- Lower half of a sealed SF6 tank for switchgear. It goes on last, from below, once everything inside is fitted, and must then stay gas-tight for life.
- Datum: tank's front face, mid-length, pad.
- The upper half ends 660 mm up. Its outer faces are 962 mm apart and its shell is 5 mm thick. Flat end plates stand 1860 mm apart.
- Bus supports inside reach from 260 to 770 mm behind the front and down to 230 mm.
- A bursting disc of 80 mm bore must vent downward, 520 mm right of the middle and 515 mm back. A drier with a 130 mm flange stands 520 mm left, 405 mm back. Both need a level floor, 140 mm up.
- Ribs round the outside leave at most 332 mm of shell unsupported.
- Gas at 0.5 bar gauge; damp outdoor air outside.
- 80 a year.

Every seam is a possible leak, so I make the belly from one sheet of 304L, which leaves only the joints to the upper half, the end plates and the bursting disc. Laser cutting and six brake folds shape it. The steel welds tight and, passivated after welding, needs no paint.

- **Thickness 5 mm:** it matches the upper half for a butt seam. Between ribs the shell bends with 0.05 x 332² / (2 x 5²) ≈ 110 MPa.
- **Faceted corners:** two sloping flats on each side replace a square corner. The section comes nearer to a round one, so the ribs carry more pull and less bending.
- **Floor:** 482 mm stays level, enough for the drier and the disc. An 80 mm hole lets the disc vent at the ground.
- **Upright sides:** they rise 330 mm to the seam.
- **Length:** the belly is 1857 mm long. At 1860 mm, just the distance between the end plates, it would have no play to rise between them. The 3 mm less leaves 1.5 mm at each end for the weld to bridge.

The sheet weighs about 1.80 x 1.86 x 0.005 x 7900 ≈ 132 kg, so it needs a lifting table for welding.

CAD program (build123d, mm):

```python
"""Tank belly. Its origin is on the pad at mid-length, 265 mm behind the tank's front face; x runs to the right and y to the back."""

from math import cos, radians, sin
from build123d import *

Z = Vector(0, 0, 1)
CUT = Mode.SUBTRACT
SHEET = 3
TANK_L = 1860  # between the end plates
END_GAP = 1.5  # at each end: play for the belly to rise, bridged by the weld
TANK_T = 5
TANK_SEAM = 660
TANK_FLOOR = 140
TANK_Y = 250
WAY_PITCH = 520
TAP_X = WAY_PITCH
RELIEF_HOLE = 80
PIVOT_Z, BUSHING_TILT, BUSHING_REACH = 850, 10, 250
AXLE_Y = 470
SHAFT_TILT = 20
FACE_REACH = 190


def polar(radius, angle, centre=(0, 0)):
    return centre[0] + radius * cos(radians(angle)), centre[1] + radius * sin(radians(angle))


BUSHING_FACE, OPERATING_FACE = polar(BUSHING_REACH, 180 - BUSHING_TILT, (0, PIVOT_Z)), polar(FACE_REACH, SHAFT_TILT, (AXLE_Y, PIVOT_Z))
FRONT_KNEE, REAR_KNEE = polar(-110, 90 - BUSHING_TILT, BUSHING_FACE), polar(-140, 90 + SHAFT_TILT, OPERATING_FACE)
TANK_FRONT, TANK_REAR = FRONT_KNEE[0], REAR_KNEE[0]
BELLY_LINE = [(TANK_FRONT, TANK_SEAM), (TANK_FRONT, TANK_FLOOR + 190), (TANK_FRONT + 70, TANK_FLOOR + 60), (TANK_FRONT + 240, TANK_FLOOR),
              (TANK_REAR - 240, TANK_FLOOR), (TANK_REAR - 70, TANK_FLOOR + 60), (TANK_REAR, TANK_FLOOR + 190), (TANK_REAR, TANK_SEAM)]


def outline(points):
    """A face through corners (u, v) or (u, v, radius)."""
    face = Face(Wire.make_polygon([p[:2] for p in points]))
    for radius in sorted({p[2] for p in points if len(p) > 2}):
        spots = [Vector(p[:2]) for p in points if p[2:] == (radius,)]
        face = face.fillet_2d(radius, [v for v in face.vertices() if any((Vector(v) - s).length < 1e-3 for s in spots)])
    return face if face.normal_at().Z > 0 else -face


def beside(line, gap):
    """The line that runs gap to the left of this one."""
    points = [Vector(p) for p in line]
    normals = [Z.cross(b - a).normalized() for a, b in zip(points, points[1:])]
    moved = [p + (m + n) * (gap / (1 + m.dot(n))) for p, m, n in zip(points, normals[:1] + normals, normals + normals[-1:])]
    return [(p.X, p.Y) for p in moved]


def folded(line, thick=SHEET, radius=None):
    """The section of a sheet that lies to the left of the line, its folds rounded inside to the radius given, or else to one thickness."""
    inner = radius or thick
    left = [(Vector(b) - Vector(a)).cross(Vector(c) - Vector(b)).Z > 0 for a, b, c in zip(line, line[1:], line[2:])]
    other = beside(line, thick)
    near = [line[0], *((*p, inner + thick * turn) for p, turn in zip(line[1:], left)), line[-1]]
    far = [other[0], *((*p, inner + thick * (not turn)) for p, turn in zip(other[1:], left)), other[-1]]
    return outline(near + far[::-1])


with BuildPart() as belly:
    with BuildSketch(Plane.YZ):
        add(folded(BELLY_LINE, TANK_T, 8))
    extrude(amount=TANK_L / 2 - END_GAP, both=True)
    with Locations((TAP_X, TANK_Y, TANK_FLOOR)):
        Cylinder(RELIEF_HOLE / 2, 3 * TANK_T, mode=CUT)

result = belly.part
```
